- Joins a palletizing robot's tool face to the four posts that carry its gripper.
- Datum: the tool axis and the tool face, which lies on top of this part.
- Tool face: 160 mm across, with a 63 mm opening for hoses that must stay clear; ten M10 at 30° steps on a 125 mm circle, and two 10 mm dowels at 90° and 270° that stand out 20 mm. The dowels must not drop out.
- Posts, from below: 32 mm across, at X ±355, Y ±190, each with an M12 thread in its top and a 44 mm spring round it.
- An 8 mm gauge pin passes at X 0, Y -136.
- Load: 300 kg in all; up to 1.4 kN on each of two posts at one end while braking.
- Each kilogram saved goes to the payload.
- 60 a year.

Four posts far out and one flange in the middle suggest a star. I rout it from 35 mm rolled 6061-T6 plate, 818 x 468 mm over its ears, and drill it in a jig. At 60 a year a casting would still need its faces, seats and holes machined.

Each post sits 25 mm deep in a 32 mm seat, which holds it upright. The 10 mm left above lies under the screw's head. The dowel holes are blind, so the pins are captive, and the 63 mm opening runs straight through.

A pocket 22 mm deep in each quarter of the top saves about 7.5 kg. It leaves a 13 mm floor, a 16 mm rib along the middle and edges at least 17 mm wide. At X 100 the two posts bend this section with 2 x 1.4 kN x 255 mm = 714 N m, about 40 MPa, which the alloy bears easily.

CAD program (build123d, mm):

```python
"""Adapter plate."""

import math
from functools import cache
from build123d import *

CLEAR = {3: 3.4, 4: 4.5, 5: 5.5, 6: 6.6, 8: 9, 10: 11, 12: 13.5, 16: 17.5, 20: 22}
GAUGE_HOLE = 8
EYE = True
WRIST_FACE = 145
WRIST_BLOCK_AT = 9 - WRIST_FACE  # the gauge hole's Y, from the tool axis
TOOL_RECESS = (63, 8)
TOOL_CIRCLE = 125
TOOL_DOWELS = (90, 270)
TOOL_SCREWS = [a for a in range(0, 360, 30) if a not in TOOL_DOWELS]
ADAPTER_THICK = 35
ADAPTER_TIP = 375
POST_AT = (355, 190)
POST = 32
ADAPTER_EAR, ADAPTER_POCKET, ADAPTER_POCKET_DEPTH = 200, [(100, 8, 12), (238, 8, 20), (335, 140, 12), (310, 192, 12), (100, 154, 12)], 22  # a pocket in each quarter of its top
POST_SEAT = 25
FLIP = Rot(180, 0, 0)


def polar(radius, angle):
    return radius * math.cos(math.radians(angle)), radius * math.sin(math.radians(angle))


def square_of(x, y):
    return [(sx * x, sy * y) for sx in (1, -1) for sy in (1, -1)]


def on(z, points=((0, 0),), about=(0, 0), under=False):
    """Places on the face at that height, looking up, or down if under."""
    return [Pos(about[0] + x, about[1] + y, z) * (FLIP if under else Pos()) for x, y in points]


def spans(circles):
    """The straight runs of a belt laid round circles."""
    runs = []
    for (xa, ya, ra), (xb, yb, rb) in zip(circles, circles[1:] + circles[:1]):
        turn = math.atan2(yb - ya, xb - xa) - math.acos((ra - rb) / math.hypot(xb - xa, yb - ya))
        out = Vector(math.cos(turn), math.sin(turn))
        runs.append((Vector(xa, ya) + out * ra, Vector(xb, yb) + out * rb))
    return runs


def belt(circles, grow=0):
    """The face inside that belt."""
    if len(circles) == 1:
        x, y, r = circles[0]
        return Face(Wire.make_circle(r + grow, Plane((x, y, 0))))
    runs, edges = spans([(x, y, r + grow) for x, y, r in circles]), []
    for (before, last), (start, end) in zip(runs[-1:] + runs, runs):
        if (start - last).length > 1e-6:
            edges.append(Edge.make_tangent_arc(last, last - before, start))
        edges.append(Edge.make_line(start, end))
    return Face(Wire(edges))


def rounded(corners):
    """The circles of an outline given by corners (x, y, r) and eyes (x, y, r, EYE)."""
    runs, circles = spans([(c[0], c[1], c[2] if len(c) > 3 else 0) for c in corners]), []
    for k, (x, y, r, *eye) in enumerate(corners):
        a, b = (runs[k - 1][0] - runs[k - 1][1]).normalized(), (runs[k][1] - runs[k][0]).normalized()
        centre = Vector(x, y) + (a + b) * (0 if eye else r / a.cross(b).length)
        circles.append((centre.X, centre.Y, r if eye or b.cross(a).Z > 0 else -r))
    return circles


def prism(circles, low, high):
    return Solid.extrude(belt(circles).translate((0, 0, low)), (0, 0, high - low))


def turned(*corners):
    """A solid of revolution about Z through corners (diameter, height) or (diameter, height, chamfer)."""
    points, outline = [Vector(c[0] / 2, 0, c[1]) for c in corners], []
    for k, corner in enumerate(corners):
        sides = (points[k - 1], points[(k + 1) % len(points)])
        outline += [points[k] + (p - points[k]).normalized() * corner[2] for p in sides] if len(corner) > 2 else [points[k]]
    return Solid.revolve(Face(Wire.make_polygon(outline)), 360, Axis.Z)


def cut(tool, places=None):
    """Takes the tool out of the part that is being built, at each place."""
    with Locations(*(places or [Pos()])):
        add(tool, mode=Mode.SUBTRACT)


def hole(d, depth, above=0):
    return turned((0, above), (d, above), (d, -depth), (0, -depth))


def seat(d, depth, above=0, lead=1):
    """A bored seat with a lead-in."""
    mouth = [(0, above), (d + 2 * lead, above)] if above else [(0, 0)]
    return turned(*mouth, (d + 2 * lead, 0), (d, -lead), (d, -depth), (0, -depth))


ADAPTER = [corner for sx, sy in ((1, -1), (1, 1), (-1, 1), (-1, -1))
           for corner in [(sx * ADAPTER_TIP, sy * ADAPTER_EAR, 34, EYE), (sx * 235, 0, 150) if sx * sy < 0 else (0, sy * 150, 900)]]


def adapter_pockets():
    return [rounded([(sx * x, sy * y, r) for x, y, r in ADAPTER_POCKET][::sx * sy]) for sx in (1, -1) for sy in (1, -1)]


@cache
def make_adapter_plate():
    """The tool flange bears on Z = 0."""
    with BuildPart() as part:
        extrude(belt(rounded(ADAPTER)), -ADAPTER_THICK)
        cut(hole(TOOL_RECESS[0], ADAPTER_THICK))
        for pocket in adapter_pockets():
            cut(prism(pocket, -ADAPTER_POCKET_DEPTH, 0))
        cut(hole(CLEAR[10], ADAPTER_THICK), on(0, [polar(TOOL_CIRCLE / 2, a) for a in TOOL_SCREWS]))
        cut(turned((0, 0), (10, 0), (10, -20.5), (0, -23.5)), on(0, [polar(TOOL_CIRCLE / 2, a) for a in TOOL_DOWELS]))  # blind, so that the pins are captive
        cut(hole(CLEAR[12], ADAPTER_THICK), on(0, square_of(*POST_AT)))
        cut(seat(POST, POST_SEAT), on(-ADAPTER_THICK, square_of(*POST_AT), under=True))
        cut(hole(GAUGE_HOLE, ADAPTER_THICK), on(0, [(0, WRIST_BLOCK_AT)]))
    return part.part


result = make_adapter_plate()
```
